Over the hatch of a drone's canopy goes a cover that a pilot opens by hand to reach the plugs. The datum is the canopy's top face. The hatch runs from y = -29.5 to y = 9.5 between two bridges, each 2 mm thick, and is 24 mm wide between the canopy's walls. Wire loops rise 2 mm above that face between y = -5 and y = 3. From the rear, a lock's bolt 1 mm thick slides in at 2.25 to 3.25 mm below the face. It reaches 3 mm past the rear bridge's edge, is 5 mm wide at its tip and widens by 1 mm a side for each millimetre back. Above the face the lock's body starts at y = 11.9. Its nose reaches forward over the cover to y = 10.3, with its underside 2 mm up at the tip and 1.5 mm up at the body. The cover mustn't rattle, and it takes up to 2 N on its crown. Twenty a year.

The wire loops rule out a flat plate, so the cover is an arch 1.3 mm thick that rises 4.4 mm. Taken as a flat beam, which is the harsher case, 2 N in the middle of 39 mm gives 19.5 N mm over 6.65 mm³, or 2.9 MPa. That is little for PETG.

A 3 mm tongue goes under the front bridge first. A thumb on the rear end then snaps in a 1.4 mm thick hook with a 30° lead-in. Tongue and hook are both shaped 0.2 mm into the bridges' edges, so they stay sprung and quiet.

An eye in the hook, 12.8 x 1.4 mm, lets the bolt through with 0.2 mm above and below. I print the lid on its side, so that arch and hook bend along the layers and not across them.

CAD program (build123d, mm):

```python
"""Lid. Arch that is sprung between the roof bridges: its tongue goes under the front one, then a thumb on its rear end snaps the hook in. Origin on the canopy's top, over the frame's centre."""

import math
from build123d import *

FIT = 0.2  # play between printed faces
CATCH_GRIP, CATCH_LAND = 0.2, 0.4  # a spring hook is drawn so far into the edge that it grips
ROOF_T = 2
HATCH = (-29.5, 9.5)
LID_W, LID_ENDS, LID_T, LID_RISE = 23.6, (-31.7, 11.7), 1.3, 4.4
LID_HEEL, HOOK_ROOT, HOOK_T = 0.8, 1.4, 1.4
TONGUE_LAP, TONGUE_T, TONGUE_TIP = 3, 1.2, (0.45, 1.15)  # under the front bridge; top and bottom of its tip
HOOK_CATCH = (0.7, 30, 4.2)  # barb, lead-in and length
LOCK_JAW = 1
LOCK_PLAY = 0.25
BOLT_LAP, BOLT_TIP_W = 3, 5  # the jaw's tip passes through the lid's hook


def catch(barb, lead, length):
    """Corners of a spring hook, out and up from the edge that it grips: a 45 degree ramp that pulls the piece home, a land and a lead-in."""
    crest = CATCH_GRIP - barb
    land = crest - CATCH_LAND
    return [(-CATCH_GRIP / 2, CATCH_GRIP / 2), (-barb, crest), (-barb, land), ((length + land) * math.tan(math.radians(lead)) - barb, -length)]


front, rear = LID_ENDS
middle = (front + rear) / 2
with BuildPart() as lid:
    with BuildSketch(Plane.YZ):
        with BuildLine():
            ThreePointArc((front, LID_T), (middle, LID_T + LID_RISE), (rear, LID_T))
            Polyline((rear, LID_T), (rear, 0), (HATCH[1] - FIT, 0), (HATCH[1] - FIT, LID_HEEL))
            ThreePointArc((HATCH[1] - FIT, LID_HEEL), (middle, LID_RISE), (HATCH[0] + FIT, LID_HEEL))
            Polyline((HATCH[0] + FIT, LID_HEEL), (HATCH[0] + FIT, 0), (front, 0), (front, LID_T))
        make_face()
        ramp, back = catch(*HOOK_CATCH), FIT + HOOK_T
        tongue = [ramp[0], (-CATCH_GRIP - FIT, -FIT), *[(-TONGUE_LAP, -z) for z in TONGUE_TIP], (0, -FIT - TONGUE_T), (back, -FIT - TONGUE_T)]
        for edge, way, end in ((HATCH[0], 1, tongue), (HATCH[1], -1, [*ramp, (back, -HOOK_CATCH[2])])):
            corners = [(FIT, ROOF_T + HOOK_ROOT), (FIT, ROOF_T / 2), *end, (back, ROOF_T + HOOK_ROOT)]
            Polygon(*[(edge + way * y, z - ROOF_T) for y, z in corners][::way], align=None)
    extrude(amount=LID_W / 2, both=True)
    with BuildSketch(Plane.XY.offset(FIT - ROOF_T - LOCK_PLAY)):  # the eye of the lock's bolt
        with Locations((0, HATCH[1])):
            Rectangle(BOLT_TIP_W + 2 * (BOLT_LAP + HOOK_CATCH[0] + FIT), 2 * BOLT_LAP)
    extrude(amount=-LOCK_JAW - 2 * FIT, mode=Mode.SUBTRACT)

result = lid.part
```
